A drone's landing gear is built of 20 × 1 mm aluminium tubes that meet square: one runs through, and the other ends 11 mm from the first one's axis. Design one half of the clamp that joins them, with the same piece used for both halves. Both tubes have 4.2 mm cross holes, square to the plane of the joint: one where the axes cross, and one 22 mm along the branch. A hard landing pushes about 200 N up through the joint, nearly along the branch. Mud and spray residue are normal, and a depot must be able to open the joint with hand tools. With 12 joints a craft we need 7,200 halves a year.

At 7,200 a year a mould pays, and one cavity shape does for both halves if each carries one screw hole and one screw boss, mirrored about the branch. I mould it in PA6-GF30 with 2.5 mm walls round the tubes.

The run is 46 mm long and the branch reaches 33 mm, which grips 22 mm of the second tube. Friction alone might slip, so a 4 mm pip in each seat enters the tube's hole by 1.6 mm. In the branch, two pips share the 200 N at about 8 MPa.

The screws stand 17 mm from both axes. Each passes a 3.6 mm ear and cuts its thread in the other half's boss, 12 mm deep with a 3.5 mm pilot for 4.2 mm screws. A 0.8 mm gap between the halves lets them close on the tubes. Outer faces and pilot have draft.

The part in build123d (millimetres):

```python
"""Tee half."""

import math
from build123d import *

UP = (Align.CENTER, Align.CENTER, Align.MIN)
DOWN = (Align.CENTER, Align.CENTER, Align.MAX)
CLEAR = {3: 3.4, 4: 4.5, 5: 5.5, 6: 6.6}
GEAR_D = 20
TEE_WALL = 2.5
TEE_RUN = 46
TEE_BRANCH = 33
TEE_EAR_T = 3.6
TEE_BOLT = 17
TEE_GAP = 0.8
TEE_FILLET, TEE_BOSS_D, TEE_BOSS_H, TEE_PILOT, PILOT_DRAFT = 1, 8.4, 12, 3.5, 0.6  # for 4.2 thread-forming screws
PIP_D, PIP_H, PIP_AT = 4, 1.6, 22  # pips in the tees' seats enter holes in the tubes


def bore(d, depth, lead_in=0.0):
    """A flat-bottomed hole down from each current location."""
    Cylinder(d / 2, depth, align=DOWN, mode=Mode.SUBTRACT)
    if lead_in:
        Cone(d / 2, d / 2 + lead_in, lead_in, align=DOWN, mode=Mode.SUBTRACT)


def rounded_outline(corners):
    """A polygon of (x, y, corner radius)."""
    with BuildSketch() as outline:
        with BuildLine():
            Polyline(*[c[:2] for c in corners], close=True)
        make_face()
        for x, y, r in corners:
            if r:
                fillet(outline.vertices().sort_by_distance((x, y, 0))[0], r)
    face = outline.sketch.faces()[0]
    return Sketch([face if face.normal_at().Z > 0 else -face])


def inside_corners(outline):
    """The vertices at which a sketch under way turns inward."""
    face = outline.faces()[0]
    around = [Vector(0.05, 0).rotate(Axis.Z, a) for a in range(5, 360, 15)]
    return [v for v in outline.vertices() if sum(face.is_inside(Vector(v) + step) for step in around) > 13]


def tee_section(d, ear_from, ear_to):
    """Across one tube: the clamp's back, blended into the ears beside it."""
    with BuildSketch() as outline:
        Circle(d / 2 + TEE_WALL)
        with Locations((ear_from, TEE_GAP / 2 + TEE_EAR_T)):
            Rectangle(ear_to - ear_from, TEE_BRANCH, align=(Align.MIN, Align.MAX))
        fillet([v for v in inside_corners(outline) if v.Y > 0], TEE_FILLET)
    return outline.sketch


branch_d = GEAR_D
pips = [(0, GEAR_D), (PIP_AT, GEAR_D)]

end, side, back = TEE_RUN / 2, branch_d / 2 + TEE_WALL + 1, -GEAR_D / 2 - TEE_WALL - 1
plan = rounded_outline([(-end, back, 0), (end, back, 0), (end, TEE_BOLT + 6, 5), (side, TEE_BRANCH, 0), (-side, TEE_BRANCH, 0), (-end, TEE_BOLT + 6, 5)])
with BuildPart() as part:
    extrude(Plane.YZ * tee_section(GEAR_D, 0, TEE_BRANCH + 2), amount=end + 1, both=True)
    extrude(Pos(0, 0, -0.1) * (Plane.XZ * tee_section(branch_d, -TEE_BOLT, TEE_BOLT)), amount=TEE_BRANCH + 1, dir=(0, 1, 0))
    with Locations((-TEE_BOLT, TEE_BOLT)):
        Cone(TEE_BOSS_D / 2 + 0.2, TEE_BOSS_D / 2, TEE_GAP / 2 + TEE_BOSS_H, align=UP)
    extrude(Pos(0, 0, TEE_GAP / 2) * plan, amount=GEAR_D, taper=1, mode=Mode.INTERSECT)
    Cylinder(GEAR_D / 2, TEE_RUN + 2, rotation=(0, 90, 0), mode=Mode.SUBTRACT)
    Cylinder(branch_d / 2 + 0.01, TEE_BRANCH + 1, rotation=(-90, 0, 0), align=UP, mode=Mode.SUBTRACT)
    with Locations(*[(0, y, d / 2 - PIP_H) for y, d in pips]):
        Cone(PIP_D / 2 - 0.1, PIP_D / 2, PIP_H + 0.5, align=UP)
    with Locations((TEE_BOLT, TEE_BOLT, TEE_GAP / 2 + TEE_BOSS_H)):
        bore(CLEAR[4], TEE_BOSS_H)
    with Locations((-TEE_BOLT, TEE_BOLT, TEE_GAP / 2)):
        Cone(TEE_PILOT / 2, TEE_PILOT / 2 - TEE_BOSS_H * math.tan(math.radians(PILOT_DRAFT)), TEE_BOSS_H, align=UP, mode=Mode.SUBTRACT)

result = part.part
```
